A racing seat has to be fixed to the floor bosses of a light aircraft. Design the bracket for one side; the other side uses the same piece, so 20 a year.

Datum: the tops of two bosses, 28 mm across and tapped M8, 270 mm apart lengthwise. The seat has two M8 threads in its side, 290 mm apart and centred on the same point. They are 113 mm above the datum, and the seat's face there is 24 mm inboard of the bosses' line. The cockpit wall is 83 mm outboard of that line at the floor, and meets the floor in a 25 mm radius.

A hard landing puts 800 N down on each seat thread. The harness does not load the seat. Screws must be reachable from outboard and above.

Seat face and bosses are offset by 24 mm, so the bracket is an angle: an upright against the seat and feet turned outboard over the bosses. I cut it from 5 mm 5052-H32 sheet, which bends well, with a 7 mm inside radius.

The upright is 133 mm high and 355 mm long. Most of its middle is cut away, leaving a 65 mm wide leg at each seat thread and a 25 mm tie along the top, which keeps both legs in line while the seat is fitted. The feet reach 46 mm out, well short of the wall.

The bend is the weak place: 800 N × 21.5 mm on 271 mm³ gives 63 MPa, against about 190 MPa yield. A 3 mm sheet would be near yield. The foot holes are drilled after bending, so the bend's tolerance does not shift them.

CAD program (build123d, mm):

```python
"""Seat bracket. x = 0 is the seat's face, z = 0 the tops of the bosses, and the bosses' line is at x = 24.

The constants give places in the whole aircraft, where the bosses' tops are at FLOOR_Z and their line is at RAIL_X.
"""

from build123d import *

M8_HOLE = 9
RING_Z = 340
CLAMP_H = 36
ARM_Z = RING_Z - CLAMP_H
RAIL_X = 250
FRAME_TOP = ARM_Z - CLAMP_H
BOSS_HEAD_T = 4
SEAT_FEET = (-155, 115)
FLOOR_Z = FRAME_TOP + BOSS_HEAD_T
SEAT_MOUNT_X, SEAT_MOUNT_Z, SEAT_MOUNTS = 226, 385, (-165, 125)  # four M8 side mounts, 290 apart as on racing seats
BRACKET_T, BRACKET_BEND, BRACKET_FOOT, BRACKET_LEG, BRACKET_TIE, BRACKET_TOP = 5, 7, 46, 65, 25, 405


def strip(points, bend, thickness):
    """The section of a sheet or webbing that follows points, with round bends on its middle line."""
    with BuildSketch(mode=Mode.PRIVATE) as sketch:
        with BuildLine():
            FilletPolyline(*points, radius=bend)
        trace(line_width=thickness)
    return sketch.sketch


BRACKET_H = BRACKET_TOP - FLOOR_Z
BRACKET_MOUNT, BRACKET_SCREW = (SEAT_MOUNTS[1] - SEAT_MOUNTS[0]) / 2, (SEAT_FEET[1] - SEAT_FEET[0]) / 2
BRACKET_L, BRACKET_HOLES = 2 * BRACKET_MOUNT + BRACKET_LEG, [(RAIL_X - SEAT_MOUNT_X, side * BRACKET_SCREW) for side in (1, -1)]


def bracket_web():
    """The upright of a seat bracket, from its feet (y = 0) up: a leg under each side mount, and a tie between them."""
    with BuildSketch() as sketch:
        Rectangle(BRACKET_L, BRACKET_H, align=(Align.CENTER, Align.MIN))
        fillet(sketch.vertices().group_by(Axis.Y)[-1], 20)
        RectangleRounded(BRACKET_L - 2 * BRACKET_LEG, 2 * (BRACKET_H - BRACKET_TIE), 20, mode=Mode.SUBTRACT)
        with Locations(*((side * BRACKET_MOUNT, SEAT_MOUNT_Z - FLOOR_Z) for side in (1, -1))):
            Circle(M8_HOLE / 2, mode=Mode.SUBTRACT)
    return sketch.sketch


with BuildPart() as part:
    middle = BRACKET_T / 2
    section = strip([(middle, BRACKET_H), (middle, middle), (BRACKET_FOOT, middle)], BRACKET_BEND + middle, BRACKET_T)
    extrude(Plane.XZ * section, amount=BRACKET_L / 2, both=True)
    extrude(Plane.YZ * bracket_web(), amount=2 * BRACKET_FOOT, both=True, mode=Mode.INTERSECT)
    with Locations(*BRACKET_HOLES):
        Hole(M8_HOLE / 2)

result = part.part
```
